- A pair of these hangs a crane's boom from its pivot, one on each flank of the boom.
- Datum: the pivot's axis.
- The boom is a tube 100 mm wide. Its top lies 22 mm and its bottom 162 mm below the axis. It runs 160 mm behind the axis and far ahead of it.
- A 44 mm pivot tube crosses on the axis. It takes bronze bushes with 1.5 mm flanges outside the plates.
- The column's cheeks stand 58 mm from the boom's centre plane. The boom swings between them from −21° to +55°.
- An M10 bolt ties the pair together above the boom, 78 mm ahead of the axis and 4 mm below it.
- Each carries up to 25 kN, mainly along the boom.
- Needed: 300 a year.

Room decides the thickness. From the boom's flank at 50 mm to the cheek at 58 there are 8 mm, and the bush's flange takes 1.5. I use 6 mm S355, which leaves 0.5 mm to run in. At 25 kN the pivot tube presses on 44 × 6 mm with 95 MPa, so 6 mm is enough.

The plate is laser-cut and welded flat to the boom's flank. Its hole is 44.4 mm, so the pivot tube slides through and can be lined up before welding.

The push runs along the boom but above it, so the plate spreads out on its way down. Just below the top of the flank it reaches from 150 mm ahead of the axis to 62 behind. That gives long welds and little bending. A rounded lug carries the 11 mm hole for the tie bolt. Below the boom the plate runs on for 34 mm.

CAD program (FreeCAD, mm):

```python
"""Heel plate."""

import math
import FreeCAD as App
import Part
from FreeCAD import Vector

CLEAR = {3: 3.4, 4: 4.5, 5: 5.5, 6: 6.6, 8: 9, 10: 11, 12: 13.5, 16: 17.5, 20: 22}
CUT_PLAY = 0.4
BOOM_V = -92
BASE = (100, 140)
BOOM_TOP, BOOM_BOTTOM = BOOM_V + BASE[1] / 2, BOOM_V - BASE[1] / 2
HEEL_T = 6
PIVOT_TUBE = 44
TIE_BOLT = (-78, -4)


def sin(a):
    return math.sin(math.radians(a))


def cos(a):
    return math.cos(math.radians(a))


def polar(r, a, about=(0, 0)):
    return about[0] + r * cos(a), about[1] + r * sin(a)


def closed(runs):
    edges = []
    for (start, middle, end), after in zip(runs, runs[1:] + runs[:1]):
        if (end - start).Length > 1e-6:
            edges.append(Part.Arc(start, middle, end).toShape())
        if (after[0] - end).Length > 1e-6:
            edges.append(Part.LineSegment(end, after[0]).toShape())
    return Part.Face(Part.Wire(edges))


def lobes(*circles):
    """Returns the outline that a belt takes round circles (x, y, radius) and plain corners (x, y)."""
    rounds = [(Vector(c[0], c[1], 0), c[2] if len(c) > 2 else 0) for c in circles]
    if sum(p.cross(q).z for (p, _), (q, _) in zip(rounds, rounds[1:] + rounds[:1])) < 0:
        rounds.reverse()
    normals = [math.degrees(math.atan2(q.y - p.y, q.x - p.x) - math.acos((r - s) / (q - p).Length)) for (p, r), (q, s) in zip(rounds, rounds[1:] + rounds[:1])]
    runs = []
    for k, (p, r) in enumerate(rounds):
        wrap = (normals[k] - normals[k - 1]) % 360
        runs.append(tuple(Vector(*polar(r, normals[k - 1] + wrap * part, (p.x, p.y)), 0) for part in (0, 0.5, 1)))
    return closed(runs)


def hole(d, place):
    return Part.makeCylinder(d / 2, HEEL_T, Vector(*place, 0))


outline = lobes((-150, BOOM_TOP - 10), (*TIE_BOLT, 20), (-42, -8), (0, 0, 30), (62, BOOM_TOP - 10), (62, BOOM_BOTTOM + 10), (20, -186, 10), (-50, -186, 10), (-62, BOOM_BOTTOM + 10))
plate = outline.extrude(Vector(0, 0, HEEL_T))
plate = plate.cut(hole(PIVOT_TUBE + CUT_PLAY, (0, 0)))
plate = plate.cut(hole(CLEAR[10], TIE_BOLT))

result = plate
Part.show(result)
```
